To grind sloped punches, the operator tilts the chuck's plate with a screw and has to read the angle: 0 to 10 degrees, in half degrees. Design the scale. It stands on the turning table plate and faces the operator, and the plate's lower edge is the pointer.

Take the pivots' axis and the table's top as datums.
- The pivots are 20 mm above the table. The chuck's plate is 22 mm thick and centred on them, so its underside is 9 mm up when level.
- The scale's face belongs 172 mm from the pivots' axis.
- In that plane the table is free from 41 to 77 mm beside its centre line. Behind it, anything low may reach under the plate.
- The plate's edge crosses that plane 39.5 mm beside the centre line. From there it slants back, 1.15 mm for each millimetre outward.
- The table has two M4 threads 159 mm from the pivots' axis, 49 and 61 mm beside the centre line.

Coolant and grinding grit wash over it, and it gets wiped. It carries no load. We build 180 machines a year.

The scale is an angle of 1.5 mm stainless 304: an upright face with the marks and a foot for two M4 screws. One laser job cuts and engraves it, its edges are deburred, and one bend finishes it. The marks are 0.3 mm deep, since print would wear off under grit and wiping.

The marks follow the plate's lower edge: height = 20 + 172 tan a - 11 / cos a. That gives 9 mm at level and 39.2 mm at 10 degrees, so the face is 42 mm high. Half a degree is about 1.5 mm, wide enough to read beside lines of 0.2 mm. That holds only for an eye within 10 degrees of level, so the operator must bend down to it. The plate's edge meets the scale's side 4 mm behind the face: from 10 degrees above that shifts the reading by 0.7 mm, a quarter of a degree, but from 45 degrees above by 4 mm, over a degree. Lines are 4 mm long at half degrees, 7 mm at whole ones and 11 mm at 0, 5 and 10, so nobody has to count.

The face is 24 mm wide and fits beside the plate. The 20 mm foot points back, partly under the plate, where its 1.5 mm and the low screw heads fit into the 9 mm gap.

The face's two upper corners are rounded to 2 mm, since a wiping hand could cut itself on square ones. The rounding ends 0.7 mm above the top line. The deburring is for the same hand: laser-cut edges are sharp all round.

CAD program (build123d, mm):

```python
"""Tilt scale. It stands beside the chuck plate's nose, and faces the operator.

x = 0 is its marked face, 172 mm from the pivots' axis, y = 0 its middle, 55 mm beside the table's centre line, and z = 0 the table's top.
"""

import math
from build123d import *

def grid(us, vs):
    """Every pair of the two rows of coordinates."""
    return [(u, v) for u in us for v in vs]


def both(u):
    return (-u, u)


def about(centre, size):
    """The two ends of a size that lies about a centre."""
    return (centre - size / 2, centre + size / 2)


CLEAR = {3: 3.4, 4: 4.5, 5: 5.5, 6: 6.6, 8: 9, 10: 11, 16: 17.5}
INOX = 1.5  # stainless sheet
CHUCK_Z = 1025
TILT_SCREW_Z = 1049
TILT = 10
TILT_SCREW_L = 50
CHUCK_PLATE_T = 22
TILT_X = -60
TILT_Z = CHUCK_Z - CHUCK_PLATE_T / 2
REST_H = 5
TABLE_TOP = TILT_SCREW_Z - TILT_SCREW_L - REST_H
SCALE_AT, SCALE_W, SCALE_H, SCALE_FOOT, SCALE_SCREWS = (112, 55), 24, 42, 20, grid([-13], both(6))
TICK_W, TICK_DEPTH, TICK_L = 0.2, 0.3, (4, 7, 11)  # at each half, whole and fifth degree
CUT = Mode.SUBTRACT
WAY = {"X": Vector(1, 0, 0), "Y": Vector(0, 1, 0), "Z": Vector(0, 0, 1)}
ORIGIN = [(0, 0)]


def point(axis, level, place):
    u, v = place
    return Vector({"X": (level, u, v), "Y": (u, level, v), "Z": (u, v, level)}[axis])


def across(axis, level):
    """The sketch plane across an axis."""
    return {"X": Plane.YZ.offset(level), "Y": Plane.XZ.offset(-level), "Z": Plane.XY.offset(level)}[axis]


def prism(sketch, axis, span, mode=Mode.ADD):
    """Extrudes a sketch between two levels of an axis."""
    extrude(across(axis, min(span)) * sketch, amount=max(span) - min(span), dir=WAY[axis], mode=mode)


def outline(corners, radius=0):
    with BuildSketch(mode=Mode.PRIVATE) as sketch:
        with BuildLine():
            Polyline(*corners, close=True)
        make_face()
        if radius:
            fillet(sketch.vertices(), radius)
    return sketch.sketch


def folded(path, thickness):
    """Section of a bent sheet: one face follows the path's corners, and the metal lies to the left of it."""
    corners = [Vector(*p) for p in path]
    ways = [(b - a).normalized() for a, b in zip(corners, corners[1:])]
    lefts = [Vector(-w.Y, w.X) for w in ways]
    others = [c + (a + b) * (thickness / (1 + a.dot(b))) for c, a, b in zip(corners, lefts[:1] + lefts, lefts + lefts[-1:])]
    bends = [(o, c) if a.cross(b).Z > 0 else (c, o) for c, o, a, b in zip(corners[1:], others[1:], ways, ways[1:])]
    with BuildSketch(mode=Mode.PRIVATE) as sketch:
        add(outline(corners + others[::-1]))
        for inner, outer in bends:
            fillet(sketch.vertices().sort_by_distance(inner)[0], thickness)
            fillet(sketch.vertices().sort_by_distance(outer)[0], 2 * thickness)
    return sketch.sketch


def block(xs, ys, zs, mode=Mode.ADD):
    with Locations((sum(xs) / 2, sum(ys) / 2, sum(zs) / 2)):
        Box(*(abs(b - a) for a, b in (xs, ys, zs)), mode=mode)


def boss(d, axis, span, places=ORIGIN, mode=Mode.ADD):
    with Locations(*[Plane(point(axis, sum(span) / 2, p), z_dir=WAY[axis]).location for p in places]):
        Cylinder(d / 2, abs(span[1] - span[0]), mode=mode)


def drill(d, axis, span, places=ORIGIN):
    boss(d, axis, span, places, CUT)


def scale_ticks():
    """Height and length of each tick: where the chuck plate's lower edge passes the scale."""
    turns = [math.radians(k / 2) for k in range(2 * TILT + 1)]
    return [(TILT_Z - TABLE_TOP + (SCALE_AT[0] - TILT_X) * math.tan(a) - CHUCK_PLATE_T / 2 / math.cos(a), TICK_L[(k % 2 == 0) + (k % 10 == 0)]) for k, a in enumerate(turns)]


def scale_blank():
    with BuildPart() as blank:
        prism(folded([(-SCALE_FOOT, 0), (0, 0), (0, SCALE_H)], INOX), "Y", both(SCALE_W / 2))
        fillet(blank.edges().filter_by(Axis.X).group_by(Axis.Z)[-1], 2)  # a wiping hand meets the upper corners
        drill(CLEAR[4], "Z", (0, INOX), SCALE_SCREWS)
    return blank.part


with BuildPart() as part:
    add(scale_blank())
    for z, length in scale_ticks():
        block((-TICK_DEPTH, 0), (-SCALE_W / 2, length - SCALE_W / 2), about(z, TICK_W), CUT)

result = part.part
```
